A robot arm stands on a small tower whose top section needs corner posts. This one is for the two corners that carry a door's hinges.

Heights are from the top face of the lower plate, z = 0. The arm's plate lies on the post at z = 288. The post's axis is 138 mm from the tower's middle along the vehicle and 277 mm across. An end panel is held by M4 screws at z = 26 and 270, on the post's centreline. Two hinge knuckles, 20 mm long, sit on the outer corner with their top ends at z = 43 and 223. A scanner's plate, 70 mm high, meets the inner side at z = 208.

The arm puts up to 1 kN along the post, and its share of a 200 N m twist is about 160 N sideways. The arm's accuracy depends on stiffness here. Quantity: 300 a year.

Stiffness matters more than strength, and every neighbour wants a flat face or a corner to sit on. Square steel tube gives both. I saw 40 x 40 x 2.5 mm tube to 288 mm and weld it between the plates.

The sideways 160 N bends the post by about 0.02 mm if both ends are held, and 1 kN along it is only about 3 MPa. The 5 mm outer corner gives the hinge knuckles a seat.

A 2.5 mm wall is too thin for a useful M4 thread, so the panel's face has 6.1 mm holes for blind rivet nuts at 26 and 270 mm. A 3.5 mm hole at mid-height lies in the same face, so all three are drilled from one side.

The part in FreeCAD (millimetres):

```python
"""Upper post."""

import FreeCAD as App
import Part
from FreeCAD import Vector

RIVET_NUT = {4: (6.1, 9), 5: (7.1, 11), 6: (9.1, 13)}  # hole, length
HALF_W = 300
SHEET_T = 2
FASCIA_T = 1
TUBE, TUBE_WALL, TUBE_R = 40, 2.5, 5
DOOR_Y = HALF_W - FASCIA_T
MID_Z = 697
MID_T = 5
ARM_PLATE_Z = 990
MID_TOP = MID_Z + MID_T
POST_Y = DOOR_Y - SHEET_T - TUBE / 2
UPPER_SCREW_Z = (728, 972)
LOCK_POST_SCREWS = ((-280, 937), (-266, 937))


def rounded_bar(size, radius, length):
    """A square bar along z, centred on its axis, with rounded long edges."""
    bar = Part.makeBox(size, size, length, Vector(-size / 2, -size / 2, 0))
    return bar.makeFillet(radius, [e for e in bar.Edges if e.BoundBox.ZLength > length / 2])


def drilled(shape, places, d):
    """Holes through the tube's +x wall, at places given as (y, z)."""
    for y, z in places:
        shape = shape.cut(Part.makeCylinder(d / 2, TUBE, Vector(0, y, z), Vector(1, 0, 0)))
    return shape


lock = False
length = ARM_PLATE_Z - MID_TOP
nuts = [(0, z - MID_TOP) for z in UPPER_SCREW_Z] + [(y + POST_Y, z - MID_TOP) for y, z in LOCK_POST_SCREWS * lock]
m = 4

tube = rounded_bar(TUBE, TUBE_R, length)
tube = tube.cut(rounded_bar(TUBE - 2 * TUBE_WALL, TUBE_R - TUBE_WALL, length))
tube = drilled(tube, [(0, length / 2)], 3.5)
tube = drilled(tube, nuts, RIVET_NUT[m][0])

result = tube
Part.show(result)
```
